Job: fasten a pulling cord to a cloth thigh band, and house a small sensor board beside it. 400 a year, left and right alike.

Origin on the band's outer face, at the front; y up the thigh, z outward. The band is a cone of radius 73 here, widening upward at 6 degrees.
- Sleeve nuts, 4 across, come through the band at ±20 degrees, y = -19.6 and 32.7.
- The cord's load cell ends in an eye of 3.2 wire on a 5 x 14 axle at y = 31, z = 10.5. It must swing 10 degrees sideways.
- Board 30 x 27 x 1, screwed at (-11.5, 9) and (11.5, -11), with its underside at z = 7.
- A 5 mm lead comes from below, and a 2 mm load-cell wire from the +x side. Both need grommets in 7.5 holes.
- A lid closes it, on a foam gasket that lies on the rim at z = 14, with screws at (±16.5, ±18.5).

The cord pulls up to 420 N, along the thigh or up to 10 degrees outward. It must survive light rain.

The cord's pull and the board's box go into one print of PA12. The conical seat and side holes would need a costly tool.

The axle sits in a clevis with two cheeks 4.5 thick and 5 apart, so the 3.2 eye has room to swing. The bearing pressure is 420 / (2 x 4.5 x 5) = 9 MPa. The cheeks end in a radius of only 5 round the axle, to clear the swinging eye.

The pull acts 10.5 above the cloth at the front, and the screws hold 4.4 further back, where the band has curved away. On that lever of 15 mm it tips the part's top edge into the thigh. So the base, 66 x 73 and 3 thick, runs on to y = 44. From there to the lower screws is 64 mm, and those two share 420 x 15 / 64 = 98 N. An outward pull, 420 x sin 10 = 73 N, falls close to the upper screws.

The box is 42 x 46 with 2 mm walls, but 5 mm behind the clevis. Its corners are filled for the lid's tapping screws, and two pillars lift the board to z = 7.

The part in build123d (millimetres):

```python
"""Thigh anchor."""

import functools
import math
from build123d import *

RIGHT, LEFT = 1, -1
SIDES = (RIGHT, LEFT)
KNEE_R = 61
THIGH_TAPER = 6
ANCHOR_T = 3
SLEEVE_NUT_HOLE = 4.2
AXLE, AXLE_HOLE = (5, 14), 5.2  # a sleeve nut, through the load cell's eye: across, length; and its hole
CLOTH_T = 3
POD_H, POD_BASE, POD_SIZE, POD_FLOOR, POD_TOP, POD_WALL = 84, (66, -29, 44), (42, 46), 3, 14, 2  # the base: width, lower and upper edge
CLEVIS_AT, CLEVIS_R, CLEVIS_GAP = (31, 10.5), 5, 5  # up from the pod's middle, out from the band
POD_SCREWS = [(turn, h) for turn in (-20, 20) for h in (POD_H - 19, POD_H + 33)]
LID_SCREWS = [(-16.5, -18.5), (16.5, -18.5), (-16.5, 18.5), (16.5, 18.5)]
LEG_BOARD_Y = -1
LEG_BOARD_Z = 7
LEG_BOARD_HOLES = [(-11.5, 10), (11.5, -10)]
GROMMET_Z = 9
GROMMET_HOLE = 7.5
LEG_PLUGS = {"lead": (-3, -9.8), "cell": (11.2, 8.6)}


def polar(r, degrees):
    return (r * math.cos(math.radians(degrees)), r * math.sin(math.radians(degrees)))


def thigh_r(h):
    """The leg's radius under the thigh band, h above the knee."""
    return KNEE_R + h * math.tan(math.radians(THIGH_TAPER))


OUTWARD = Rot(0, 0, 180) * Rot(90, 0, 0)  # z out of the cloth's front, y up


def on_thigh(turn, h):
    """A place on the outside of the thigh band, z out of it."""
    return Rot(0, 0, -turn) * Pos(0, thigh_r(h), h) * Rot(-THIGH_TAPER, 0, 0) * Pos(0, CLOTH_T, 0) * OUTWARD


POD_SEAT = on_thigh(0, POD_H)


def half_section(points):
    """The face to revolve about z, from (radius, z) corners."""
    return Face(Wire.make_polygon([(r, 0, z) for r, z in points]))


def turned(points):
    return Solid.revolve(half_section(points), 360, Axis.Z)


def rod(d, z0, z1, at=Location()):
    return Solid.make_cylinder(d / 2, z1 - z0, Plane(at * Pos(0, 0, z0)))


def thigh_sleeve(h0, h1, out0=0.0, out1=CLOTH_T):
    """A conical sleeve round the thigh, from out0 to out1 off the leg."""
    dr, dz = polar(1, -THIGH_TAPER)
    return turned([(thigh_r(h) + out * dr, h + out * dz) for h, out in ((h0, out0), (h0, out1), (h1, out1), (h1, out0))])


LEAD_WAY = Pos(0, -POD_SIZE[1] / 2, GROMMET_Z) * Rot(90, 0, 0)
CELL_WAY = Pos(POD_SIZE[0] / 2, LEG_PLUGS["cell"][1] + LEG_BOARD_Y, GROMMET_Z) * Rot(0, 90, 0)
TAPPING_PILOT = 1.7


@functools.cache
def make_thigh_anchor():
    """Takes the tendon's pull on a pin in a clevis, and houses the leg's board"""
    to_pod, (width, height), (base, low, high), (pin_y, pin_z) = POD_SEAT.inverse(), POD_SIZE, POD_BASE, CLEVIS_AT
    leg = lambda out: thigh_sleeve(30, 150, -50, CLOTH_T + out).moved(to_pod)
    with BuildPart() as part:
        with BuildSketch(Plane.XY.offset(-16)):
            with Locations((0, (low + high) / 2)):
                RectangleRounded(base, high - low, 8)
        extrude(amount=24)
        add(leg(ANCHOR_T), mode=Mode.INTERSECT)
        with BuildSketch(Plane.XY.offset(-8)):
            RectangleRounded(width, height, 4.5)
        extrude(amount=POD_TOP + 8)
        for s in SIDES:
            with BuildSketch(Plane.YZ.offset(s * CLEVIS_GAP / 2)):
                Polygon((height / 2 - 1, -2), (pin_y + CLEVIS_R, -2), (pin_y + CLEVIS_R, pin_z), (pin_y - 1, pin_z + CLEVIS_R - 0.2), (height / 2, POD_TOP), (height / 2 - 1, POD_TOP), align=None)
                with Locations(CLEVIS_AT):
                    Circle(CLEVIS_R)
                    Circle(AXLE_HOLE / 2, mode=Mode.SUBTRACT)
            extrude(amount=s * (AXLE[1] - CLEVIS_GAP) / 2)
        add(leg(0), mode=Mode.SUBTRACT)
        with BuildSketch(Plane.XY.offset(POD_FLOOR)):
            RectangleRounded(width - 2 * POD_WALL, height - 2 * POD_WALL, 2.5)
            with Locations(LID_SCREWS):
                Rectangle(6, 6, mode=Mode.SUBTRACT)
            with Locations((0, height / 2 - POD_WALL)):
                Rectangle(width, 6, mode=Mode.SUBTRACT)  # the wall behind the clevis is 5 thick
        extrude(amount=POD_TOP, mode=Mode.SUBTRACT)
        for x, y in LEG_BOARD_HOLES:
            add(rod(5, POD_FLOOR, LEG_BOARD_Z, Pos(x, y + LEG_BOARD_Y)))
            add(rod(TAPPING_PILOT, 0.8, LEG_BOARD_Z, Pos(x, y + LEG_BOARD_Y)), mode=Mode.SUBTRACT)
        add([rod(TAPPING_PILOT, POD_TOP - 8, POD_TOP, Pos(x, y)) for x, y in LID_SCREWS], mode=Mode.SUBTRACT)
        add([rod(GROMMET_HOLE, -POD_WALL, 0, way) for way in (LEAD_WAY, CELL_WAY)], mode=Mode.SUBTRACT)
        add([rod(SLEEVE_NUT_HOLE, -2, 5, to_pod * on_thigh(*spot)) for spot in POD_SCREWS], mode=Mode.SUBTRACT)
    return part.part


result = make_thigh_anchor()
```
